Two air gates stop the bottles on our conveyor. Each sits on an arm that sticks out level from a beam along the frame, towards the operator. Design the arm, please; 600 a year.

Zero is the beam's front face, at the height of its upper slot. The beam takes M6 nuts for slot B10, and the arm is slid along it to suit the bottle. A corner bracket, 32 mm high, holds the two together; its screw enters the arm's side 26 mm out, at slot height. The gate's foot lies 25 mm above slot height, from 30 to 128 mm out, with M6 screws in line at 46 and 106. It must be adjustable in and out. One arm also carries a sensor, screwed to its other side 31 mm out.

A jammed gate pushes back with 375 N, up to 120 mm above slot height. The area is wiped wet.

Everything on this arm is screwed on with M6, on all four sides with a second bracket underneath, and the gate has to slide. A slotted aluminium profile gives all that with no drilling, and it takes the same B10 nuts as the beam. I only saw it to length and anodise it against the wet.

The 50 x 50 mm section follows from the gate's foot: with the slot at mid-height, the top face comes 25 mm above it. The side slots lie at beam-slot height, where the corner bracket and the sensor want their screws. Because all four sides are alike, one piece serves both arms.

The jammed gate bends the arm with 375 N · 0.12 m = 45 N m. A closed hollow section resists that, and also the twist when bottles lean on the gate.

The joint to the beam does not hold it with one corner bracket. The arm tips about its lower edge, 25 mm below the slot, so the bracket must hold 375 N · 145 / 25 = 2175 N along the arm's slot. Its M6 screw grips there by friction alone, about 6 kN · 0.2 = 1.2 kN, and the arm slips. So I ask the beam's designer for a second such bracket under each arm, screwed into the arm's bottom slot and the beam's lower slot, 50 mm below the upper one. The arm can then tip only over the end of that bracket's 45 mm leg, 19 mm beyond the screw, which is pulled with 375 N · 145 / 19 = 2.9 kN. The bracket's other leg reaches 70 mm below the upper slot, so its beam screw is pulled with 375 N · 190 / 20 = 3.6 kN. Both pulls are less than the 6 kN clamping force, and the screw's 1.2 kN of friction along the arm has only the gate's 375 N to hold. The lower slot lies 25 mm under the arm and the bracket's hole 26 mm, so that hole must be opened to 8.5 mm and get a washer under the screw's head. The arm needs no change for it, as its bottom slot is like the others.

At 150 mm long, the arm carries the foot over its full length and leaves 22 mm behind it for drawing the gate back.

The part in FreeCAD (millimetres):

```python
"""Gate arm, drawn on end: z = 0 is the beam's front face, z points out toward the operator, and the z axis lies at slot height."""

import FreeCAD as App
import Part
from FreeCAD import Vector

GRID = 50
CORE_D = 10
ARM_L = 150
SIDES = (-1, 1)
ORIGIN = Vector(0, 0, 0)
Z = Vector(0, 0, 1)


def grid(dx, dy):
    return [(i * dx / 2, j * dy / 2) for i in SIDES for j in SIDES]


def rounded_bar(width, radius, length):
    """A square bar around the z axis, with rounded long edges."""
    bar = Part.makeBox(width, width, length, Vector(-width / 2, -width / 2, 0))
    return bar.makeFillet(radius, [e for e in bar.Edges if e.BoundBox.ZLength > length / 2])


def slot_bar(x, overall, width, length):
    """A bar with round ends, long along x and centred at x."""
    r = width / 2
    x0, x1 = x - overall / 2 + r, x + overall / 2 - r
    outline = Part.Wire([
        Part.LineSegment(Vector(x0, -r, 0), Vector(x1, -r, 0)).toShape(),
        Part.Arc(Vector(x1, -r, 0), Vector(x1 + r, 0, 0), Vector(x1, r, 0)).toShape(),
        Part.LineSegment(Vector(x1, r, 0), Vector(x0, r, 0)).toShape(),
        Part.Arc(Vector(x0, r, 0), Vector(x0 - r, 0, 0), Vector(x0, -r, 0)).toShape(),
    ])
    return Part.Face(outline).extrude(Vector(0, 0, length))


def slotted_profile(length):
    """An aluminium profile with slots B10; it runs from z = 0."""
    half = [(5.1, 0), (5.1, -6), (10, -6), (10, -9), (6, -13)]
    points = half + [(-x, y) for x, y in reversed(half)]
    points = [Vector(x, GRID / 2 + y, 0) for x, y in points]
    slot = Part.Face(Part.makePolygon(points + points[:1])).extrude(Vector(0, 0, length))
    pocket = rounded_bar(11, 1.5, length)
    diagonal = slot_bar(16, 14, 4.5, length)

    cuts = [slot.rotated(ORIGIN, Z, a) for a in (0, 90, 180, 270)]
    cuts.append(Part.makeCylinder(CORE_D / 2, length))
    cuts += [pocket.translated(Vector(x, y, 0)) for x, y in grid(GRID - 15, GRID - 15)]
    cuts += [diagonal.rotated(ORIGIN, Z, a) for a in (45, 135, 225, 315)]
    return rounded_bar(GRID, 3, length).cut(cuts).removeSplitter()


result = slotted_profile(ARM_L)
Part.show(result)
```
